Inside a mobile robot's base, ten of these hold the top plate above the chassis and pass down the weight of cabinet, arm and deck load.
- Foot: a round seat Ø22.5, 1.5 mm deep, in the chassis. An M8 × 20 screw comes up through 6.5 mm of metal.
- Head: the plate's underside, 128.5 mm above the seat's floor. An M8 comes down through it and reaches up to 16 mm below that face.
- Load: 2,500 N in compression if one pillar took everything.
- Dry indoor use. The plate comes off for service, so the threads are used again.
- 1,000 a year.

A plain round post meets all of this, turned from 6061-T6 bar and drilled from both ends.

It is Ø22, which drops into the Ø22.5 seat with 0.25 mm all round and leaves 7 mm of metal outside an M8 thread. Length is 128.5 mm, seat floor to plate. The facing cuts matter most, since all ten must stand level under one plate.

Each end has a blind M8 thread 20 mm deep, so the longest screw, which enters 16 mm, can't bottom. Strength is no issue: 2,500 N on the 330 mm² left round the thread is 7.6 MPa. Both ends are alike, so a fitter can't put one in upside down. Edges have a 0.5 mm chamfer to lead the foot into its seat.

CAD program (CadQuery, mm):

```python
"""Pillar, drawn where it stands: z = 0 is the ground under the robot, the seat's floor is at z = 165.5 and the plate's underside at z = 294."""

import math
import cadquery as cq

LEAD_IN = 0.5
PITCH = {2: 0.4, 2.5: 0.45, 3: 0.5, 4: 0.7, 5: 0.8, 6: 1, 8: 1.25, 10: 1.5}
CORE = {2: 1.6, 2.5: 2.05, 3: 2.5, 4: 3.3, 5: 4.2, 6: 5, 8: 6.8, 10: 8.5}
BASE_TOP = 300
PLATE_T = 6
COVER_TOP = BASE_TOP - PLATE_T
SHELF_TOP = 167
PILLAR_D = 22
PILLAR_SEAT = 1.5


def tapped(z, way, m, length):
    """A blind tapped hole on the z axis, from z on, up (way = 1) or down (way = -1)."""
    r = CORE[m] / 2
    depth = length + 1.6 * PITCH[m]
    tip = depth + r / math.tan(math.radians(59))
    rows = [(0, 0), (m / 2, 0), (m / 2, length), (r, length), (r, depth), (0, tip)]
    return (
        cq.Workplane("XZ")
        .polyline([(x, z + way * d) for x, d in rows])
        .close()
        .revolve(360, (0, 0), (0, 1))
    )


PILLAR_LOW = SHELF_TOP - PILLAR_SEAT

pillar = (
    cq.Workplane("XY", origin=(0, 0, PILLAR_LOW))
    .circle(PILLAR_D / 2)
    .extrude(COVER_TOP - PILLAR_LOW)
    .faces("<Z or >Z")
    .edges()
    .chamfer(LEAD_IN)
    .cut(tapped(PILLAR_LOW, 1, 8, 20))
    .cut(tapped(COVER_TOP, -1, 8, 20))
)

result = pillar
```
